- A drone dock's roof is a half-cylinder that turns about its axis. This part stiffens half of the straight free edge of one end plate.
- End plate: 2 mm aluminium sheet. Its straight edge stands 12 mm beyond the pivot axis (datum).
- At the pivot: a hub flange of 43 mm radius lies on the plate's outer face.
- At the outer corner: a long edge bar, 10 mm wide and 20 mm high, its end cut at 45°. The corner's outside is 378 mm from the axis.
- Room: 14 mm from the plate's outer face to a fixed pedestal, past which the roof swings.
- Load: up to 145 N at the roof's long edge if it closes on an obstacle.
- Outdoors, in rain and sun. 4,800 a year.

In its own plane the end plate is deep and carries the 145 N easily. Its weakness is the free edge, which can bow sideways into the pedestal. So I need sideways stiffness within 14 mm.

A 10 x 20 mm tube with 1.5 mm walls has about 1,180 mm⁴ in that direction, some 90 times a 20 mm strip of the 2 mm plate. It leaves 4 mm to the pedestal. 6063 welds to the aluminium sheet and is sold as plain tube.

The inner end is cut square, 45 mm from the axis, which keeps 2 mm off the hub flange. The outer end is mitred at 45° to close against the long edge bar, so the corner has no open tube end to hold water. That makes 333 mm on the long side. A square cut and a mitre also let one part serve all four places when it is turned over.

The model, in FreeCAD:

```python
"""Shell end lip. X runs along the tube toward the mitre, from its middle, 209 mm from the pivot axis; Y points away from the end plate."""

from math import radians, tan

import FreeCAD as App
import Part
from FreeCAD import Vector

LEG = 40
LIP_OUT = 378
LIP_W = 10
LIP_H = 20
LIP_WALL = 1.5
LIP_GAP = 45

END_LIP_L = LIP_OUT - LIP_W / 2 - LIP_GAP
length = END_LIP_L
mitres = (0, 45)

start, end = [LIP_W / 2 * tan(radians(mitre)) for mitre in mitres]
outline = Part.makePolygon([
    Vector(-length / 2 + start, -LIP_W / 2, -LIP_H / 2),
    Vector(length / 2 - end, -LIP_W / 2, -LIP_H / 2),
    Vector(length / 2 + end, LIP_W / 2, -LIP_H / 2),
    Vector(-length / 2 - start, LIP_W / 2, -LIP_H / 2),
    Vector(-length / 2 + start, -LIP_W / 2, -LIP_H / 2),
])
piece = Part.Face(outline).extrude(Vector(0, 0, LIP_H))

bore = Part.makeBox(
    length + 2 * LEG,
    LIP_W - 2 * LIP_WALL,
    LIP_H - 2 * LIP_WALL,
    Vector(-length / 2 - LEG, -LIP_W / 2 + LIP_WALL, -LIP_H / 2 + LIP_WALL),
)

result = piece.cut(bore)
Part.show(result)
```
